At one elbow of a scissor car jack, a single piece has to hinge two arms and serve as the nut of the lead screw. The screw, Tr16 x 3, crosses the hinge axis at right angles and pulls with up to 27 kN. Measured along the hinge from the screw's axis, the upper arm's walls lie at 17.5 to 19.5 mm on both sides and the lower arm's at 19.8 to 21.8 mm; their ears are about 40 mm across. The piece is pushed in from one side, must then stay put, and lets both arms swing by 56 degrees. At the top of the lift a 5 mm cross pin in the screw runs against its inner side. Grease is applied once, and 100,000 are made a year.

Everything here competes for the same metal, so the barrel is as thick as the ears allow: 28 mm, with 6 mm left on each side of the thread. The thread is 24.5 mm long including its countersinks, which puts about 52 MPa on the flanks at 27 kN. That is acceptable only for a jack that is seldom used.

A stepped shape lets it enter from one side. The barrel passes through large holes in two walls, and a 17 mm journal through small holes in the other two. Both ends are then staked, the journal to a 21 mm collar and the barrel to six nibs, with 0.2 mm left so the arms can swing.

The blank is cold-headed from 16MnCr5, then drilled, tapped and milled. It is not hardened, because thread and staked ends must stay tough. Bending is estimated at 450 MPa and needs a load test. A flat 10.5 mm from the axis meets the stop pin squarely. Just outward of its top, the barrel has a shallow 16 x 6 mm recess.

CAD program (CadQuery, mm):

```python
"""Nut trunnion. The thread's axis is x."""

import math
import cadquery as cq

SIDE_PLAY = 0.3
SHEET = 2
UPPER_WIDTH = 39
LOWER_WIDTH = UPPER_WIDTH + 2 * (SIDE_PLAY + SHEET)
BARREL_D, BARREL_END, TRUNNION_EDGE, TRUNNION_FILLET = 28, 26, 0.8, 0.5
JOURNAL_D, STAKE_D, STAKE_H, NOSE_D, NOSE_H, CUP_D, CUP_DEPTH = 17, 21, 1.5, 15, 3.5, 9, 8
BARREL_SHOULDER = UPPER_WIDTH / 2 - SHEET - 0.2
JOURNAL_END = LOWER_WIDTH / 2 + 0.2
NOSE_END = JOURNAL_END + STAKE_H + NOSE_H
RECESS_L, RECESS_W, RECESS_DEPTH, RECESS_Z, RECESS_ANGLE = 16, 6, 1, -4, 25  # in the nut, outward of its top
NIBS, NIB_W, NIB_H, NIB_L, NOTCH_DEPTH = 6, 3, 1, 1.5, 0.6  # staked down from the rim of the barrel's end
STOP_X, STOP_D, SPOT_FACE_R = 10.5, 26, 0.8  # the nut's flat, which a stop pin meets
THREAD_D = 16
OUTER_MOUTH_D = 18
INNER_MOUTH_D = 17


def polar(r, angle):
    return cq.Vector(r * math.cos(math.radians(angle)), r * math.sin(math.radians(angle)), 0)


def trunnion():
    """A stepped pin: the barrel passes the large holes of the ears and the hollow journal the small ones; both ends are staked."""
    stake, nib_z = JOURNAL_END + STAKE_H, -JOURNAL_END - NIB_L
    profile = [(0, -BARREL_END), (BARREL_D / 2, -BARREL_END), (BARREL_D / 2, BARREL_SHOULDER), (JOURNAL_D / 2, BARREL_SHOULDER),
               (JOURNAL_D / 2, JOURNAL_END), (STAKE_D / 2, JOURNAL_END), (STAKE_D / 2, stake), (NOSE_D / 2, stake), (NOSE_D / 2, NOSE_END),
               (CUP_D / 2, NOSE_END), (CUP_D / 2, NOSE_END - CUP_DEPTH), (0, NOSE_END - CUP_DEPTH)]
    body = (
        cq.Workplane("XZ").polyline(profile).close().revolve(360, (0, 0, 0), (0, 1, 0))
        .faces("<Z or >Z").edges().fillet(TRUNNION_EDGE)
        .edges("%CIRCLE").filter(lambda e: abs(e.Center().z - BARREL_SHOULDER) < 1e-4).fillet(TRUNNION_FILLET)
        .edges("%CIRCLE").filter(lambda e: abs(e.Center().z - (NOSE_END - CUP_DEPTH)) < 1e-4).fillet(TRUNNION_FILLET)
    )
    rim = cq.Workplane("XY", origin=(0, 0, nib_z)).polarArray(BARREL_D / 2, 0, 360, NIBS)
    nibs = rim.rect(2 * NIB_H, NIB_W).extrude(NIB_L)
    rim = cq.Workplane("XY", origin=(0, 0, nib_z)).polarArray(BARREL_D / 2, 0, 360, NIBS)
    notches = rim.rect(2 * NOTCH_DEPTH, NIB_W).extrude(-BARREL_END)
    return body.union(nibs).cut(notches)


spot_face = (
    cq.Workplane("YZ", origin=(STOP_X, 0, 0))
    .circle(STOP_D / 2).extrude(BARREL_D)
    .faces("<X").edges().fillet(SPOT_FACE_R)
)
recess_normal = polar(1, 90 + RECESS_ANGLE)
recess_plane = cq.Plane(
    origin=recess_normal * (BARREL_D / 2) + cq.Vector(0, 0, RECESS_Z),
    xDir=(0, 0, 1),
    normal=recess_normal,
)
nut = (
    trunnion()
    .copyWorkplane(cq.Workplane("ZY", origin=(-BARREL_D / 2, 0, 0)))
    .cskHole(THREAD_D, OUTER_MOUTH_D, 90)
    .cut(spot_face)
    .copyWorkplane(cq.Workplane("YZ", origin=(STOP_X, 0, 0)))
    .cskHole(THREAD_D, INNER_MOUTH_D, 90)
    .copyWorkplane(cq.Workplane(recess_plane))
    .slot2D(RECESS_L, RECESS_W)
    .cutBlind(-RECESS_DEPTH)
)

result = nut
```
